Fourteen magnets turn round the stator of a small drone motor, at up to 8,000 rpm. This ring holds them and closes their magnetic circuit. Heights count from the motor's foot.
- Magnets: together 25.94 mm outside, 9 g, from 6 to 18; bonded in.
- Cap: a spigot of 25.98 mm from 18.2 to 20, and above it a shoulder out to 28 mm; bonded.
- Motor's foot: 25.6 mm across, top at 3.5; it stands still.
- Pod opening: 29.7 mm at its narrowest; the ring turns in it.
- Open to outside air and dew.
- 80,000 a year.

The magnetic circuit calls for iron, so the ring is mild steel, turned and bored from tube in one chucking to keep inside and outside concentric. It is plated outside against rust. The bore stays bare to keep its fits, so the bonding resin must also coat the steel that magnets and spigot leave open, or dew will rust it and creep under the bond.

- The bore is 26 mm: 0.02 mm over the spigot, which centres it, and 0.06 mm over the magnets for the bond.
- The outside is 28 mm, flush with the cap, and leaves 0.85 mm a side in the pod.
- The 1 mm wall is ample for strength. At 8,000 rpm the magnets push outward with 0.009 x 0.0122 x 838² = 77 N in all. That makes a hoop stress of 77 / (2π x 14.5 mm²), under 1 MPa, and the ring's own mass adds about 1 MPa.
- It runs from 5.5 to 20, so it covers the magnets' whole length and stays 2 mm above the foot.
- Small chamfers at both ends of the bore lead in spigot and magnets.

The part in build123d (millimetres):

```python
"""Flux ring."""

from build123d import *

BELL_D, RING_BORE, RING_FOOT, RING_TOP = 28, 26, 5.5, 20


def turned(profile):
    with BuildPart() as part:
        with BuildSketch(Plane.XZ):
            with BuildLine():
                Polyline(*profile, close=True)
            make_face()
        revolve(axis=Axis.Z)
    return part.part


r, bore = BELL_D / 2, RING_BORE / 2

result = turned([(bore, RING_FOOT + 0.3), (bore + 0.3, RING_FOOT), (r - 0.2, RING_FOOT), (r, RING_FOOT + 0.2), (r, RING_TOP), (bore + 0.2, RING_TOP), (bore, RING_TOP - 0.2)])
```
